A suction cup for 50 kg bags hangs below its gripper on two of these and must give way upward by 50 mm when it lands. Two per robot makes 800 a year.

Heights are from the cup's top face, which has an M16 thread 23 deep for each. Above it is a fixed sleeve, 30 mm across at its lower end, with 20 mm plain bushes and a wiper at each end. With the cup hanging, the sleeve spans 115 to 295. The cup must then rest on the sleeve's top, and it must stop firmly after rising 50. A coil spring of 32.6 mm inside diameter stands on the cup round your part.

Each one takes 160 N sideways, 213 mm below the datum, and hangs about 300 N of weight. Bag dust gets everywhere.

Sliding in dusty bushes needs a hard, smooth surface, so the rod is turned from C45 and hard-chromed.

The sliding part is 19.85 mm across, with 0.15 mm of play in the bushes. The worst bending is at the lower bush, 119 mm up: 160 × 332 = 53,000 N mm on 768 mm³, or 69 MPa.

Below it a 30 mm collar runs from the cup to 65 mm. Its top meets the sleeve after exactly 50 mm of travel, and its flank keeps the spring upright. Its broad foot also seats on the cup, so the M16 thread is clamped and doesn't take the bending alone. A 13 mm undercut lets the thread run up to that foot.

The rod ends at 295, level with the sleeve's top when the cup hangs. An M8 thread in the end takes a screw and wide washer, which carry the weight. A 6 mm cross hole in the collar takes a tommy bar for tightening.

The part in build123d (millimetres):

```python
"""Guide rod."""

import math
from collections import namedtuple
from build123d import *

Holes = namedtuple("Holes", "on at d deep")
CENTRE = [(0, 0)]
PITCH = {3: 0.5, 4: 0.7, 5: 0.8, 6: 1, 8: 1.25, 10: 1.5, 12: 1.75, 14: 1.5, 16: 2, 18: 1.5, 20: 2.5, 24: 3, 25: 1.5, 36: 2}


def pair(span, about=(0, 0)):
    return [(about[0] - span / 2, about[1]), (about[0] + span / 2, about[1])]


def face_at(origin, out, along=(1, 0, 0)):
    return Plane(origin, x_dir=along, z_dir=out)


def back_of(plane, depth=0):
    """The face that lies so far behind a face, and looks the other way."""
    return face_at(plane.offset(-depth).origin, -plane.z_dir, plane.x_dir)


FRAME_H = 430
DECK_T = 20
GUIDE_RODS, GUIDE_ROD_D, ROD_COLLAR_D, FLOAT = pair(84), 20, 30, 50
SLEEVE_ABOVE = 135
SLEEVE_LONG = 180
CUP_TOP = 570
ROD_COLLAR = CUP_TOP - (FRAME_H - DECK_T - SLEEVE_ABOVE + SLEEVE_LONG) - FLOAT
CUP_SCREWS = Holes(back_of(Plane.XY), GUIDE_RODS, 16, 23)
Round = namedtuple("Round", "outside inside")


def stepped(z, *steps, chamfers=(0.5, 0.5)):
    """A profile from z through steps (diameter, length), with a chamfer at each end; negative in a bore."""
    points = []
    for d, length in steps:
        points += [(d / 2, z), (d / 2, z := z + length)]
    (r0, z0), (r1, z1), (c0, c1) = points[0], points[-1], chamfers
    return [(r0 - c0, z0), (r0, z0 + abs(c0)), *points[1:-1], (r1, z1 - abs(c1)), (r1 - c1, z1)]


GUIDE_ROD = Round(stepped(-20, (CUP_SCREWS.d, 16.5), (13, 3.5), (ROD_COLLAR_D, ROD_COLLAR), (GUIDE_ROD_D - 0.15, FLOAT + SLEEVE_LONG), chamfers=(1.5, 1)), [])
GUIDE_ROD_SCREW = Holes(Plane.XY.offset(GUIDE_ROD.outside[-1][1]), CENTRE, 8, 21)
GUIDE_ROD_KEY_HOLE = Holes(face_at((0, ROD_COLLAR_D / 2, 20), (0, 1, 0)), CENTRE, 6, ROD_COLLAR_D)  # for a tommy bar


def disc(d, z0, z1, at=CENTRE, on=Plane.XY, mode=Mode.ADD):
    with Locations(on.offset(z0)), Locations(*at):
        Cylinder(d / 2, z1 - z0, align=(Align.CENTER, Align.CENTER, Align.MIN), mode=mode)


def bore(d, z0, z1, at=CENTRE, on=Plane.XY):
    disc(d, z0, z1, at, on, Mode.SUBTRACT)


def outline(points, on=Plane.XY):
    """A sketch through corners (x, y) or (x, y, radius)."""
    with BuildSketch(on, mode=Mode.PRIVATE) as shape:
        with BuildLine():
            Polyline(*[p[:2] for p in points], close=True)
        make_face()
        for x, y, r in (p for p in points if len(p) > 2):
            fillet(shape.vertices().sort_by_distance((x, y, 0))[0], r)
    return shape.sketch


def turned(profile, at=CENTRE, on=Plane.XY, mode=Mode.ADD):
    """A body of revolution from corners (radius, z) or (radius, z, fillet)."""
    with BuildPart(mode=Mode.PRIVATE) as one:
        revolve(outline(profile, Plane.XZ), Axis.Z)
    with Locations(on), Locations(*at):
        add(one.part, mode=mode)


def drill_depth(holes):
    return holes.deep + 2 * PITCH[holes.d]


def tapped(holes):
    """Blind threads, with the tap drill's run-out and point."""
    r, end = (holes.d - PITCH[holes.d]) / 2, drill_depth(holes)
    turned([(0, 0), (holes.d / 2, 0), (holes.d / 2, -holes.deep), (r, -holes.deep), (r, -end), (0, -end - r * math.tan(math.radians(20)))], holes.at, holes.on, Mode.SUBTRACT)


def drilled(holes):
    bore(holes.d, -holes.deep, 0, holes.at, holes.on)


def lathed(piece):
    turned(piece.outside + (piece.inside[::-1] or [(0, piece.outside[-1][1]), (0, piece.outside[0][1])]))


with BuildPart() as rod:
    lathed(GUIDE_ROD)
    tapped(GUIDE_ROD_SCREW)
    drilled(GUIDE_ROD_KEY_HOLE)

result = rod.part
```
